Wall between an autosampler's wet front and its electrical rear. Front face x 398 from the instrument's front; y left from the middle, z from the bench, mm.
- Base floor z 11, M3 from below x 409, y ±100; base walls to z 72, inner faces y ±151.85. Cover inside: y ±153.5, z 448.5.
- Gantry rods: M4, y 78/−134, z 324, up to 38 N upward. Motor behind: axis (78, 351), boss 22, M3 on a 31 square.
- M3, front: bay y −28/20, z 140; rail y −51, z 422/438; syringe drive y −52, z 75/190; leak sensor (−52, 42).
- M3, rear: supply y 57.5/112.5, z 180; controller posts y −135/−50/35, z 300/400.
- M5×0.5 sensor (78, 290), screwed into the wall, locknut behind only, as the gantry stops against the front face. M4 earths (125, 100), (−133, 215).
- Grommets for 25 mm holes: (−22, 428), (10, 426), (105, 250), (10, 85), (−26, 48), (−92, 163).
- Tube ties: y −138, z 310/370; (−133.5, 250).
- 200 yearly.

One wall can both part the wet side from the mains and carry the heavier units, so rods, motor, syringe drive, supply and controller all hang on it. I use 2 mm galvanised sheet, laser-cut and folded. In bending it is (2/1.5)³ = 2.4 times as stiff as 1.5 mm, which matters where motor and rods meet the flat wall. The bare zinc lets both earth studs connect to the chassis.

An 18 mm foot, folded to the rear, takes the two floor screws in clinch nuts. Side flanges 12 mm deep stiffen the wall from z 72, where the base's walls end, up to z 285. They stay 4.5 mm inside the cover, so it can be lowered over them.

The rod holes and the motor's pilot hole are cut in one blank, so the holes keep their spacing. Their play still lets screw and rod sit up to 0.25 + 0.2 = 0.45 mm out of line, with M4 in 4.5 mm and M3 in 3.4 mm holes. So the motor's screws are tightened last, with the gantry run back to the wall, where its nut brings the screw into line. The pilot is 22.5 mm for the 22 mm boss.

Cables and hoses cross only through six 25 mm holes with grommets, wide enough for fitted plugs. Small 4 mm holes take the tube's ties.

The model, in OpenSCAD:

```openscad
// Bulkhead.

$fn = 96;
eps = 0.1;

T = 1.5;  // plinth and base, the two sheets under this wall
THICK = 2;  // this wall, bent at an inside radius of one thickness
HALF = 155;
TOP = 450;
FOOT = 8;
FLOOR = FOOT + 2 * T;
M3_HOLE = 3.4;
M4_HOLE = 4.5;
CLINCH_HOLE = 4.2;
BAY_Z = 150;  // top of the bay's floor
PAN_TOP = 72;
BULKHEAD_X = 398;
RAIL_Y = -40;
RAIL_LOW = 415;
LOOM_HOLE = 25;
TIE_HOLE = 4;
X_ROD_Y = [78, -134];
X_ROD_Z = 324;
X_SCREW_Z = 351;
X_SENSOR_Z = 290;
NEMA17 = 31;
PILOT_HOLE = 22.5;
FRAME_BACK = 56;
SYRINGE_Y = -120;
BOARD_L = 180;
BOARD_W = 110;
BOARD_HOLES = [for (x = [5, BOARD_L / 2, BOARD_L - 5], y = [5, BOARD_W - 5]) [x, y]];

// Places on the wall are [y, z]; those under the foot are [x, y].
X_MOTOR = [X_ROD_Y[0], X_SCREW_Z];
CONTROLLER = [-140, 295];
SUPPLY = [85, 180];
LEAK_SENSOR = [-52, 42];
UNDER_BULKHEAD = [for (y = [-100, 100]) [BULKHEAD_X + 11, y]];
BAY_SCREWS = [for (y = [-28, 20]) [y, BAY_Z - 10]];
RAIL_SCREWS = [for (z = [RAIL_LOW + 7, RAIL_LOW + 23]) [RAIL_Y - 11, z]];
SUPPLY_SCREWS = [for (y = [-27.5, 27.5]) SUPPLY + [y, 0]];
PLATE_Y = SYRINGE_Y + FRAME_BACK;
PLATE_SCREWS = [for (z = [75, 190]) [PLATE_Y + 12, z]];
X_ROD_SCREWS = [for (y = X_ROD_Y) [y, X_ROD_Z]];
X_MOTOR_SCREWS = [for (y = [-NEMA17 / 2, NEMA17 / 2], z = [-NEMA17 / 2, NEMA17 / 2]) X_MOTOR + [y, z]];
BULKHEAD_GROMMETS = [[-22, 428], [10, 426], [105, 250], [10, 85], [-26, 48], [-92, 163]];  // plugs pass them
TUBE_TIES = [for (z = [310, 370]) [-138, z]];
TUBE_BRIDGE = [-133.5, 250];  // tied here, the needle tube passes under and behind the gantry's right block
EARTHS = [[125, 100], [-133, 215]];  // mains, bonding
SENSOR = [X_ROD_Y[0], X_SENSOR_Z];

half = HALF - 6;
BEND = 2 * THICK;  // outside radius of a bend

function arc(centre, r, start, end, steps = 24) =
    [for (i = [0:steps]) let (a = start + (end - start) * i / steps) centre + r * [cos(a), sin(a)]];

// The wall with a flange folded back along each side, seen from above.
module side_flanges() {
    x = BULKHEAD_X;
    left = [x + BEND, half - BEND];
    right = [x + BEND, BEND - half];
    translate([0, 0, PAN_TOP])
        linear_extrude(height = 285 - PAN_TOP)
            polygon(concat(
                [[x + 12, half]],
                arc(left, BEND, 90, 180),
                arc(right, BEND, 180, 270),
                [[x + 12, -half], [x + 12, THICK - half]],
                arc(right, THICK, 270, 180),
                arc(left, THICK, 180, 90),
                [[x + 12, half - THICK]]
            ));
}

// The full height of the wall with its foot, seen from the side.
module wall_and_foot() {
    x = BULKHEAD_X;
    bend = [x + BEND, FLOOR + BEND];
    rotate([90, 0, 0])
        linear_extrude(height = 2 * (half - 2 * THICK), center = true)
            polygon(concat(
                [[x, TOP - 4]],
                arc(bend, BEND, 180, 270),
                [[x + 18, FLOOR], [x + 18, FLOOR + THICK]],
                arc(bend, THICK, 270, 180),
                [[x + THICK, TOP - 4]]
            ));
}

// Holes through the wall.
module drills(places, d) {
    for (place = places)
        translate([BULKHEAD_X - eps, place[0], place[1]])
            rotate([0, 90, 0])
                cylinder(d = d, h = THICK + 2 * eps);
}

difference() {
    union() {
        side_flanges();
        wall_and_foot();
    }

    for (place = UNDER_BULKHEAD)
        translate([place[0], place[1], FLOOR - eps])
            cylinder(d = CLINCH_HOLE, h = THICK + 2 * eps);
    drills([for (hole = BOARD_HOLES) CONTROLLER + hole], CLINCH_HOLE);

    drills(concat(BAY_SCREWS, RAIL_SCREWS, SUPPLY_SCREWS, PLATE_SCREWS, X_MOTOR_SCREWS, [LEAK_SENSOR]), M3_HOLE);

    drills(X_ROD_SCREWS, M4_HOLE);
    drills(EARTHS, 4);
    drills(TUBE_TIES, TIE_HOLE);
    drills([SENSOR], 5);  // M5x0.5 thread, drawn at its outside diameter: cut 4.5 and tap

    drills([for (y = [-4.5, 4.5]) TUBE_BRIDGE + [y, 0]], TIE_HOLE);

    drills([X_MOTOR], PILOT_HOLE);
    drills(BULKHEAD_GROMMETS, LOOM_HOLE);
}
```
